The palm of a robot's gripper is a gearbox that needs its second half. Datum: x forward from the palm's rear face, y across from its centre line, z from its middle plane.

- Joint face at z = 16. The palm's half outline runs (0,38) (26,57) (48,57) (58,50) (65,37) (68,30) (84,30) (92,41) (107,41) (107,17) (120,9).
- M4 threads in the palm at (8, ±33) and (71, ±22).
- Two wheels at (40, ±32), 16 mm wide, in 46 mm round rooms. Their 17.96 mm hubs run in this part, each with up to 3 kN, slowly.
- Cranks turn above z = 20.3, 12 mm round the hubs and 39 mm outward.
- 6 mm finger pins pass through at (98, ±33); their caps seat at z = 20.
- A tapered plate, x = 47 to 74, 22 mm narrowing to 9 mm wide, lies at z = 29 with an M4 screw at (52, 0).
- Grit, rain; 40 yearly.

Two hubs with up to 3 kN each decide this piece: it is a bearing first and a lid second. So it is milled from 7075 plate in two set-ups, and the hub seats are bored.

The plate is only 4 mm thick, up to z = 20, because cranks and pin caps begin there. Bosses of 26 mm therefore reach inward to z = 8.2, just clear of the wheels. They lengthen each bearing to 11.8 mm, and the pressure falls to 3,000 / (18 × 11.8) = 14 MPa.

Round pilots of 45.97 mm, 1.5 mm deep, enter the wheel rooms. They line up the bores with those in the palm, which screws in clearance holes can't do. Easier pilots of 45.88 mm would miss that: they would have 0.12 mm of play in the 46 mm rooms, so the bores could lie 0.06 mm off, while the hubs have only 0.02 mm on each side and would bear on the edges of their seats. With 0.03 mm of play the bores lie no more than 0.015 mm off. Pilots and hub seats are finished in the same set-up, so that they share their centres.

A ridge along the middle rises to z = 30 between the cranks. It carries the tapered plate in a 1 mm recess and stiffens the cover. Behind the plate it is hollowed to a 3 mm skin. A 4 mm slot runs along its front end.

The part in build123d (millimetres):

```python
"""Palm cover."""

import math
from build123d import *

PITCH = {2.5: 0.45, 3: 0.5, 4: 0.7, 5: 0.8, 6: 1, 8: 1.25, 10: 1.5, 12: 1, 16: 1.5, 20: 1}
CLEAR = {2.5: 2.9, 3: 3.4, 4: 4.5, 5: 5.5, 6: 6.6, 8: 9, 10: 11}
PILOT_PLAY = 0.03  # lets the hub seats lie 0.015 off those in the palm
SKIN = 3
PALM_HALF, PALM_SPLIT, PALM_COVER_SCREWS = 20, 16, [(8, 33), (8, -33), (71, 22), (71, -22)]
PALM_RIDGE = 30
PLATE_SEAT = 29
PLATE_SCREW = [(52, 0)]
WHEEL_WIDE = 16
CRANK_AT = (40, 32)
FINGER_PIVOT = (98, 33)
PIN_D = 6
X, Y, Z = Vector(1, 0, 0), Vector(0, 1, 0), Vector(0, 0, 1)
ORIGIN = [(0, 0)]


def about_x(half):
    return [*half, *((p[0], -p[1], *p[2:]) for p in half[::-1])]


def on_z(z, points):
    return [(a, b, z) for a, b in points]


def outline(points, radius=0):
    """A polygon with rounded corners; a third number is that corner's own radius."""
    corners = []
    for before, here, after in zip([points[-1], *points], points, [*points[1:], points[0]]):
        p, r = Vector(here[:2]), here[2] if len(here) > 2 else radius
        a, b = (Vector(before[:2]) - p).normalized(), (Vector(after[:2]) - p).normalized()
        half = math.acos(max(-1, min(1, a.dot(b)))) / 2
        back = r / math.tan(half)
        corners.append((p + a * back, p + (a + b).normalized() * (r / math.sin(half) - r), p + b * back) if back > 0.01 else (p,))
    with BuildSketch(mode=Mode.PRIVATE) as sketch:
        with BuildLine():
            for corner, following in zip(corners, [*corners[1:], corners[0]]):
                if len(corner) > 1:
                    ThreePointArc(*corner)
                if (corner[-1] - following[0]).length > 1e-6:
                    Line(corner[-1], following[0])
        make_face()
    return sketch.sketch


def oblong(x0, x1, y0, y1, radius=0):
    return outline([(x0, y0), (x1, y0), (x1, y1), (x0, y1)], radius)


def discs(d, centres=ORIGIN):
    with BuildSketch(mode=Mode.PRIVATE) as sketch:
        with Locations(*centres):
            Circle(d / 2)
    return sketch.sketch


def grown(shape, by):
    with BuildSketch(mode=Mode.PRIVATE) as sketch:
        add(shape)
        offset(amount=by)
    return sketch.sketch


def pad(sketch, start, end, along="z", mode=Mode.ADD):
    """Extrudes a sketch between two levels. It is drawn in (x, y) along z, in (x, z) along y and in (y, z) along x."""
    plane, way = {"x": (Plane.YZ, X), "y": (Plane.XZ, Y), "z": (Plane.XY, Z)}[along]
    extrude(sketch.moved(Pos(way * min(start, end)) * plane.location), amount=abs(end - start), dir=way, mode=mode)


def pocket(sketch, start, end, along="z"):
    pad(sketch, start, end, along, Mode.SUBTRACT)


def holes(mouths, way, steps):
    """Holes of (diameter, depth) steps that go in at the mouths."""
    section = Face(Wire.make_polygon([(0, 0, steps[0][1]), *((d / 2, 0, z) for d, z in steps), (0, 0, steps[-1][1])]))
    with Locations(*(Plane(mouth, z_dir=way) for mouth in mouths)):
        add(Solid.revolve(section, 360, Axis.Z), mode=Mode.SUBTRACT)


def drill(mouths, way, d, depth):
    holes(mouths, way, [(d, 0), (d, depth)])


def tap(mouths, way, d, depth):
    """A blind thread, with its core drilled three pitches deeper."""
    core = d - PITCH[d]
    holes(mouths, way, [(d, 0), (d, depth), (core, depth), (core, depth + 3 * PITCH[d])])


def rim(builder, axis, end):
    """The outer edges of the first (0) or last (-1) flat faces along an axis."""
    return [edge for face in builder.faces().filter_by(axis).group_by(axis)[end] for edge in face.outer_wire().edges()]


PALM_OUTLINE = about_x([(0, 38, 2), (26, 57, 6), (48, 57, 10), (58, 50, 10), (65, 37, 10), (68, 30, 4), (84, 30, 6), (92, 41, 5), (107, 41, 8), (107, 17, 4), (120, 9, 4)])


def centre_plate_outline():
    return outline(about_x([(47, 11), (55, 11), (74, 4.5)]), 3.2)


with BuildPart() as cover:
    pad(outline(PALM_OUTLINE), PALM_SPLIT, PALM_HALF)
    chamfer(rim(cover, Axis.Z, -1), 1.5)
    pad(outline(about_x([(4.5, 20.5), (22, 17, 9), (58, 14), (80, 9, 9), (114, 6.5)]), 2), PALM_HALF, PALM_RIDGE)
    chamfer(rim(cover, Axis.Z, -1), 1.5)
    pocket(grown(centre_plate_outline(), 0.2), PLATE_SEAT, PALM_RIDGE)
    pocket(oblong(77, 108, -2, 2, 1.9), PALM_RIDGE - 6, PALM_RIDGE)
    pocket(oblong(9, 43, -8.5, 8.5, 6.5), PALM_SPLIT, PALM_RIDGE - SKIN)
    tap(on_z(PLATE_SEAT, PLATE_SCREW), -Z, 4, 7)
    pad(discs(46 - PILOT_PLAY, about_x([CRANK_AT])), PALM_SPLIT - 1.5, PALM_SPLIT)  # pilots
    pad(discs(26, about_x([CRANK_AT])), WHEEL_WIDE / 2 + 0.2, PALM_SPLIT)
    drill(on_z(PALM_HALF, about_x([CRANK_AT])), -Z, 18, 20)
    drill(on_z(PALM_HALF, about_x([FINGER_PIVOT])), -Z, PIN_D, 4)
    drill(on_z(PALM_HALF, PALM_COVER_SCREWS), -Z, CLEAR[4], 4)

result = cover.part
```
